Our greenhouse spraying vehicle has a service panel at its tail with fuses, isolator and charge socket. I need the piece that carries one end of that panel from the frame; two per vehicle, 60 a year.

Heights are from the floor, distances aft from the vehicle's middle. The frame's rear tube is S235 steel, 25 mm square with a 2 mm wall and 3 mm corner radii, its back face at 342.5 mm, from 372 to 397 mm high. The panel is 3 mm S235, 70 mm tall, centred at 325 mm, and its back lies at 363 mm. A plastic cover closes over everything, its underside at 394 mm.

Someone pushing in the charge plug presses the panel forward with 100 N; assume one piece takes it all. It lives in damp, with splashes of spray.

The panel hangs below and behind the tube, so the stay is a flat hook standing on edge, stiff in the direction of the push. Both neighbours are S235, so it is S235 too and gets welded to both, with no screws to work loose, and is coated along with the frame.

It is laser cut from 4 mm sheet, without a bend. The root edge is 19 mm high, from 373 to 392 mm, which keeps it 2 mm under the cover. Its upper 17 mm lie on the flat of the tube's face; the lowest 2 mm stand over the rounded corner, where the weld has to bridge a gap of up to 0.8 mm. The rear edge follows the panel's full 70 mm, from 290 to 360 mm.

The push acts 57.5 mm below the root's middle: 5.75 N·m on 4 × 19² / 6 = 241 mm³ gives 24 MPa, about a tenth of yield. Counting only the 17 mm on the flat, it is 5.85 N·m on 4 × 17² / 6 = 193 mm³, or 30 MPa, about an eighth. The leg narrows from about 20 mm at the top to 14 mm at its foot, where the moment has run out.

The model, in build123d:

```python
"""Switch stay. Carries one end of the service panel; origin on the floor, lengthways at the robot's middle, across in the middle of the sheet's thickness. Each stay stands 148 mm to its side of the robot's middle."""

from build123d import *

ADD = Mode.ADD
SHELL_T = 3
DECK_Z = 400
DECK_T = 3
FRAME_TOP = DECK_Z - DECK_T
TUBE = 25
FRAME_L = 685
PANEL_H = 70
PANEL_T = 3
PANEL_Y = 366
PANEL_Z = 325
STAY_T = 4


def span(size, middle=0):
    return middle - size / 2, middle + size / 2


def prism(points, plane, depth, mode=ADD, r=0):
    """An outline on that plane, its corners rounded, extruded along the plane's normal."""
    with BuildSketch(plane) as outline:
        Polygon(*points, align=None)
        if r:
            fillet(outline.vertices(), r)
    extrude(outline.sketch, depth, dir=plane.z_dir, mode=mode)


low, high = span(PANEL_H, PANEL_Z)
root, back, top, under = FRAME_L / 2, PANEL_Y - PANEL_T, FRAME_TOP - SHELL_T - 2, FRAME_TOP - TUBE + 1
with BuildPart() as stay:
    prism([(root, under), (root, top), (root + 14, top), (back, high), (back, low), (back - 14, low)], Plane.YZ.offset(-STAY_T / 2), STAY_T)

result = stay.part
```
